A moving deck's motor is fed by a 9 mm cable that hangs in a loop between a fixed post and the deck. On the deck side, something must hold the cable's clip. Measured outward from the flat face of the motor's plate, the post's clip holds the cable at 359 mm. The loop needs a radius of about 90 mm, ten cable diameters. The clip takes one M5 screw, 13 mm nearer the motor than the cable. The deck travels about a metre up and down for each stack, and only the cable's own few newtons hang here. Fifty a year, in dust and damp.

A loop of 90 mm radius is 180 mm across, so the deck's end of the cable must hang 180 mm out from the motor's plate. The clip's screw then sits at 167 mm, and an arm 200 mm long leaves 33 mm beyond it.

The load is next to nothing; what matters is that the arm doesn't shake or get bent by a fitter's hand. I take a flat strip, 38.1 mm wide and 6.35 mm thick, standing on edge so that it is stiff in the direction of travel. Its end, with 4 mm corners, also gives about 30 mm of straight weld on the motor's plate.

The thickness is enough for an M5 thread in the strip itself, so no nut is needed behind it. Laser cutting S235 gives outline and hole together; the hole is then tapped, and masked for painting.

CAD program (FreeCAD, mm):

```python
"""Cable arm, drawn lying flat about its middle. The end at x = -100 is welded to the motor's plate; y is the deck's direction of travel."""

import FreeCAD as App
import Part
from FreeCAD import Vector

IN = 25.4  # bar, tube and plate are stocked in inch sizes
T6 = 6.35
T13 = 12.7
SMALL = 1.5 * IN
LIGHT = 2 * IN
RAIL_X = 358
LOOP_ARM = (200, SMALL, T6)


def plate(w, h, t, holes=(), d=0, corner=4):
    """A rectangular plate that lies on z = 0."""
    flat = Part.makeBox(w, h, t, Vector(-w / 2, -h / 2, 0))
    flat = flat.makeFillet(corner, [e for e in flat.Edges if e.BoundBox.ZLength > t / 2])
    for x, y in holes:
        flat = flat.cut(Part.makeCylinder(d / 2, t + 2, Vector(x, y, -1)))
    return flat


LOOP_ARM_X = RAIL_X + LIGHT + T13 + LOOP_ARM[0] / 2
LOOP_CLIP_X = LOOP_ARM_X + LOOP_ARM[0] / 2 - 20
CLIP_REACH = 13

result = plate(*LOOP_ARM, [(LOOP_CLIP_X - CLIP_REACH - LOOP_ARM_X, 0)], 5)
Part.show(result)
```
